This is the right half of the camera head's housing. Zero is the joint's mid-plane (x, outward), the tilt axis (y, to the rear) and the turntable's top (z). The axis is at z = 76.

- Turntable: O-ring of 104 to 108 diameter under the foot; M4 screws from below at x = 44, y = ±20. The space below it is sealed too.
- Left half: gasket squeezed to 1.5; M4 screws through 6 mm dowel sleeves at (y, z) = (−55, 35), (54, 12), (−33, 133), (33, 133). The sleeves reach 3 into your half and locate it.
- Tilt shaft: 6804 bearing, x = 47 to 54; 20 × 28 × 4 seal outside it.
- Turning hub, 80 across, from x = 60. Its 4 mm pin on radius 33 points forward when level, reaches x = 56, and must stop at ±93° with 182 N.
- Hub set screw at x = 63.5: key from behind, 14.4° upward.
- Gearing: radius 60, to x = 45. Pods start at x = 71.

IP66; 120 a year.

Thin curved walls with thick bosses suit investment casting in A356; milling 120 a year from solid would turn most of each block into chips. Walls are 4 mm, and the cavity opens toward the joint, so the wax pattern's core can be drawn. Joint, foot and seats are milled. The 7.5 mm bores for the screw heads are open to the rain. Bosses 9.5 mm wide would leave only 1 mm between them and the cavity, and a casting's tolerance can halve that. So the screw bosses are 10.5 mm wide: that leaves 1.5 mm of wall, and 0.6 mm to the gearing.

The bearing enters from inside against a shoulder, the seal from outside. A recess of 82 mm, floored at x = 59, clears the hub by 1 mm all round. In its floor an arc groove, 5 wide and 4.5 deep, stops the pin.

Four tight sleeve seats would fight each other. So one is round at 6.03 mm, one is a slot of that width pointing toward it, and two have 0.5 mm of play.

The end wall round the recess is 11 mm thick, which gives the key's 5.5 mm hole a spot-faced land. The turntable screws lie inside the O-ring and come from a sealed space, so they open no leak; their M4 threads end blind in a foot lug.

CAD program (CadQuery, mm):

```python
"""Right housing. A round seat and a slot locate it on two of the dowel sleeves; the other two have play.
It is built toward +x and mirrored at the end, so that in the result outward is -x."""

from math import atan2, cos, degrees, radians, sin
import cadquery as cq

BASE_R = 67
TILT_UP = 76
NECK_R, DRUM_R, DRUM_X, HEAD_WALL, SPLIT = 62, 66, 68, 4, 0.75
SEAT_X, SEAT_R, RECESS_X, RECESS_R = 46, 45, 59, 41
TIE_SCREWS = [(-55, 35), (54, 12), (-33, 133), (33, 133)]
TABLE_SCREW = (44, 20)
LIMITER_D = 6
LIMITER_IN = 3
LIMITER_FIT = 0.03
LIMITER_PLAY = 0.5
SPINDLE_BEARING = (31.98, 7)
STOP_R = 33
STOP_ANGLE = 93
TILT_DOWN = 14.4
HUB_SET_X = RECESS_X + 4.5
PITCH = {1.6: 0.35, 2: 0.4, 3: 0.5, 4: 0.7, 5: 0.8, 6: 1, 8: 1.25, 10: 1.5, 16: 2}
CLEAR = {1.6: 1.8, 3: 3.4, 4: 4.5, 5: 5.5, 6: 6.6, 8: 9, 10: 11}


def outline(points):
    """A closed sketch through the points; a third number rounds that corner."""
    corners = [p[:2] for p in points]
    sketch = cq.Sketch().polygon([*corners, corners[0]])
    for p in points:
        if len(p) == 3:
            corner = cq.selectors.NearestToPointSelector((p[0], p[1], 0))
            sketch = sketch.reset().vertices(corner).fillet(p[2])
    return sketch.reset()


def both(half):
    """A line and its mirror image."""
    return [*half, *((-p[0], *p[1:]) for p in half[::-1])]


def neck(profile):
    """Turned about z; the points are (radius, z)."""
    return cq.Workplane("XZ").placeSketch(outline(profile)).revolve(360, (0, 0), (0, 1))


def drum(profile):
    """Turned about the tilt axis; the points are (radius, x)."""
    return cq.Workplane("YX", origin=(0, 0, TILT_UP)).placeSketch(outline(profile)).revolve(360, (0, 0), (0, 1))


def disc(d, x0, x1):
    """A cylinder on the tilt axis"""
    return cq.Workplane("YZ", origin=(x0, 0, TILT_UP)).circle(d / 2).extrude(x1 - x0)


def bores(points, d, x0, x1):
    """Cylinders along x at the (y, z) points"""
    return cq.Workplane("YZ", origin=(x0, 0, 0)).pushPoints(points).circle(d / 2).extrude(x1 - x0)


def blind(points, d, depth):
    """A tapped blind hole, drilled three pitches deeper."""
    drill = round(d - PITCH[d] + 0.01, 1)
    holes = cq.Workplane("XY").pushPoints(points)
    return holes.circle(d / 2).extrude(depth).union(
        cq.Workplane("XY").pushPoints(points).circle(drill / 2).extrude(depth + 3 * PITCH[d])
    )


TIE_SEAT, TIE_HEAD_D, TILT_SEAL_D, HUB_KEY_WAY = 12, 7.5, 28, 5.5
TOP_FLAT_X = DRUM_X - 18
ROOM_X, FOOT_LUG_H, KEY_SPOT_D, KEY_SPOT_R = DRUM_X - 11, 14, 7.5, 51
KEY_DIR = (0, cos(radians(TILT_DOWN)), sin(radians(TILT_DOWN)))
KEY_SPOT = cq.Plane(
    origin=(HUB_SET_X, KEY_SPOT_R * KEY_DIR[1], TILT_UP + KEY_SPOT_R * KEY_DIR[2]),
    xDir=(1, 0, 0),
    normal=KEY_DIR,
)


def housing_outside():
    """Neck, drum and the flat on top."""
    top = outline(both([(-41, TILT_UP + 40), (-41, TILT_UP + DRUM_R - 3, 3), (-22, TILT_UP + DRUM_R + 1, 12)]))
    return (
        neck([(0, 0), (BASE_R - 1, 0), (BASE_R - 1, 3), (NECK_R, 30, 80), (NECK_R, TILT_UP), (0, TILT_UP)])
        .union(drum([(0, -1), (DRUM_R, -1), (DRUM_R, DRUM_X - 14, 8), (DRUM_R - 16, DRUM_X, 4), (0, DRUM_X)]))
        .union(cq.Workplane("YZ", origin=(-1, 0, 0)).placeSketch(top).extrude(TOP_FLAT_X + 1))
    )


def housing_room():
    """Inside the walls, less the bearing boss, the lugs and the screw bosses"""
    r = DRUM_R - HEAD_WALL
    lug_x = TABLE_SCREW[0] - 5
    room = (
        neck([(0, -1), (50, -1), (50, 3), (NECK_R - HEAD_WALL, 3), (NECK_R - HEAD_WALL, TILT_UP), (0, TILT_UP)])
        .union(drum([(0, -5), (r, -5), (r, DRUM_X - 17, 4), (r - 11, ROOM_X, 4), (SEAT_R, ROOM_X, 2), (SEAT_R, SEAT_X), (0, SEAT_X)]))
        .cut(disc(2 * SEAT_R, SEAT_X, DRUM_X))
        .cut(cq.Workplane(origin=(lug_x, 0, -1)).box(70 - lug_x, 140, FOOT_LUG_H + 1, centered=(False, True, False)))
    )
    for y, z in TIE_SCREWS:
        if z > TILT_UP:
            angle = degrees(atan2(z - TILT_UP, y))
        else:
            angle = 0 if y > 0 else 180
        boss = (
            cq.Workplane("YZ", origin=(-9, y, z))
            .transformed(rotate=(0, 0, angle))
            .center(5, 0)
            .slot2D(20.5, 10.5)  # leaves 1.5 of wall round the screw heads' bores
            .extrude(DRUM_X + 9)
        )
        room = room.cut(boss)
    return room


def housing_half(start):
    """This half as it is cast, before it is mirrored."""
    return (
        housing_outside()
        .cut(housing_room())
        .cut(cq.Workplane("YZ", origin=(start, 0, TILT_UP)).rect(200, 200).extrude(-99))
        .cut(disc(2 * RECESS_R, RECESS_X, DRUM_X))
    )


def housing_seats(body):
    """6804 bearing, 20 x 28 lip seal, the turntable's screws and the spot-faced way to the pod hub's set screw"""
    return (
        body.cut(disc(SPINDLE_BEARING[0], SEAT_X, SEAT_X + 1 + SPINDLE_BEARING[1]))
        .cut(disc(TILT_SEAL_D, SEAT_X, RECESS_X))
        .cut(blind([(TABLE_SCREW[0], s * TABLE_SCREW[1]) for s in (1, -1)], 4, 9))
        .cut(cq.Workplane(KEY_SPOT).circle(KEY_SPOT_D / 2).extrude(DRUM_R - KEY_SPOT_R))
        .cut(cq.Workplane(KEY_SPOT).circle(HUB_KEY_WAY / 2).extrude(-(KEY_SPOT_R - RECESS_R + 2)))
    )


STOP_END, STOP_GROOVE = STOP_ANGLE - degrees(0.5 / STOP_R), (5, 4.5)


def stop_groove():
    """The groove for the tilt's stop pin"""

    def at(r, angle):
        return r * cos(radians(angle)), r * sin(radians(angle))

    outer, inner = STOP_R + STOP_GROOVE[0] / 2, STOP_R - STOP_GROOVE[0] / 2
    a0, a1 = 180 - STOP_END, 180 + STOP_END
    return (
        cq.Workplane("YZ", origin=(RECESS_X - STOP_GROOVE[1], 0, TILT_UP))
        .moveTo(*at(outer, a0))
        .threePointArc(at(outer, 180), at(outer, a1))
        .tangentArcPoint(at(inner, a1), relative=False)
        .threePointArc(at(inner, 180), at(inner, a0))
        .tangentArcPoint(at(outer, a0), relative=False)
        .close()
        .extrude(STOP_GROOVE[1])
    )


def limiter_slot():
    """The last dowel sleeve's seat, drawn out toward the first"""
    (y0, z0), *_, (y1, z1) = TIE_SCREWS
    return (
        cq.Workplane("YZ", origin=(SPLIT, y1, z1))
        .slot2D(LIMITER_D + LIMITER_PLAY, LIMITER_D + LIMITER_FIT, degrees(atan2(z1 - z0, y1 - y0)))
        .extrude(LIMITER_IN)
    )


half = (
    housing_seats(housing_half(SPLIT))
    .cut(bores(TIE_SCREWS, CLEAR[4], 0, TIE_SEAT))
    .cut(bores(TIE_SCREWS, TIE_HEAD_D, TIE_SEAT, DRUM_X))
    .cut(bores(TIE_SCREWS[:1], LIMITER_D + LIMITER_FIT, SPLIT, SPLIT + LIMITER_IN))
    .cut(bores(TIE_SCREWS[1:-1], LIMITER_D + LIMITER_PLAY, SPLIT, SPLIT + LIMITER_IN))
    .cut(limiter_slot())
    .cut(stop_groove())
)

result = half.mirror("YZ")
```
